Where the wiring leaves a robot's shoulder joint and turns up into the hollow lower arm, it must be held so that it can't swing against the tube's wall. The stretch up to the next support is about half a metre long, and its jolts put up to 10 N on this end, square to the mounting plane.

Take the joint's axis as origin. Two pairs of M3 standoffs are stacked at (−24.4, 45.9) and (−24.4, −45.9), and this part is gripped between the lower and the upper ones. The harness is to be tied twice, at 100.5 and 105 mm from the axis toward −x, on the line y = 0. Tape 0.5 mm thick will cover the metal there. The part goes in through a round opening 126 mm across, tilted if need be. It sits in a dry, closed space. The ties must stay where they are put.

The tie points lie about 80 mm from the line of the standoffs, in the same plane, so a flat T does the job: a bar gripped between the standoffs and an arm out to the harness. It is laser cut from 2 mm DC01 and zinc plated, with no bends.

The arm is 12 mm wide. With 10 N at the outer tie, 76 mm from the bar's edge, it sees 760 / 8 = 95 MPa and gives about 2 mm, counting the bar's twist. That is stiff enough to keep the harness off the wall, and below the steel's yield. A 6 mm arm would see twice the stress.

The last 11.5 mm narrows to a neck 6 mm wide for the two ties. It ends at 110 mm from the axis in a head 10 mm wide with rounded corners, which keeps them on.

The bar is 9 mm wide, with 3.4 mm holes that the upper standoffs' studs pass through.

The model, in FreeCAD:

```python
"""Large cable stay. A flat bar over two standoffs; its arm holds the harness where it leaves the shoulder joint."""

import math
import FreeCAD as App
import Part
from FreeCAD import Vector

CLEAR = {2.5: 2.7, 3: 3.4, 4: 4.5, 5: 5.5, 6: 6.6, 8: 9, 12: 14}


def polar(radius, angle):
    return radius * math.cos(math.radians(angle)), radius * math.sin(math.radians(angle))


POST_R = 52  # circle of the standoffs
STAY = (110, 0)  # tip of the cable stay: from the axis, and to the side
POST_TURN = 118
BRACKET_T = 2
BRACKET_W = 9
STAY_W = 12
FINGER_W = 6
FINGER_HEAD = (2.5, 10)
FINGER_NECK = 11.5


def holes(shape, z, spots, d, depth):
    """Holes that go down from the plane."""
    return shape.cut([Part.makeCylinder(d / 2, depth, Vector(px, py, z - depth)) for px, py in spots])


def post_spots():
    return [polar(POST_R, side * POST_TURN) for side in (1, -1)]


def slot(x, y, width, thickness):
    """Along y, with its round ends centred on (x, y) and (x, -y)."""
    r = width / 2
    wire = Part.Wire([
        Part.LineSegment(Vector(x + r, -y, 0), Vector(x + r, y, 0)).toShape(),
        Part.Arc(Vector(x + r, y, 0), Vector(x, y + r, 0), Vector(x - r, y, 0)).toShape(),
        Part.LineSegment(Vector(x - r, y, 0), Vector(x - r, -y, 0)).toShape(),
        Part.Arc(Vector(x - r, -y, 0), Vector(x, -y - r, 0), Vector(x + r, -y, 0)).toShape(),
    ])
    return Part.Face(wire).extrude(Vector(0, 0, thickness))


def flat_finger(length, width):
    """Along +x: an arm, the neck that the ties go round, and the head."""
    arm = Part.makeBox(length - FINGER_NECK, width, BRACKET_T, Vector(0, -width / 2, 0))
    neck = Part.makeBox(length, FINGER_W, BRACKET_T, Vector(0, -FINGER_W / 2, 0))
    head_l, head_w = FINGER_HEAD
    head = Part.makeBox(head_l, head_w, BRACKET_T, Vector(length - head_l, -head_w / 2, 0))
    corners = [e for e in head.Edges if e.BoundBox.ZLength > BRACKET_T / 2]
    head = head.makeFillet(1, corners)
    return arm.multiFuse([neck, head]).removeSplitter()


(x, y), (reach, aside) = post_spots()[0], STAY
arm = flat_finger(reach + x, STAY_W)
arm = arm.rotated(Vector(0, 0, 0), Vector(0, 0, 1), 180).translated(Vector(x, aside, 0))
stay = slot(x, y, BRACKET_W, BRACKET_T).fuse(arm).removeSplitter()
stay = holes(stay, BRACKET_T, post_spots(), CLEAR[3], BRACKET_T)

result = stay
Part.show(result)
```
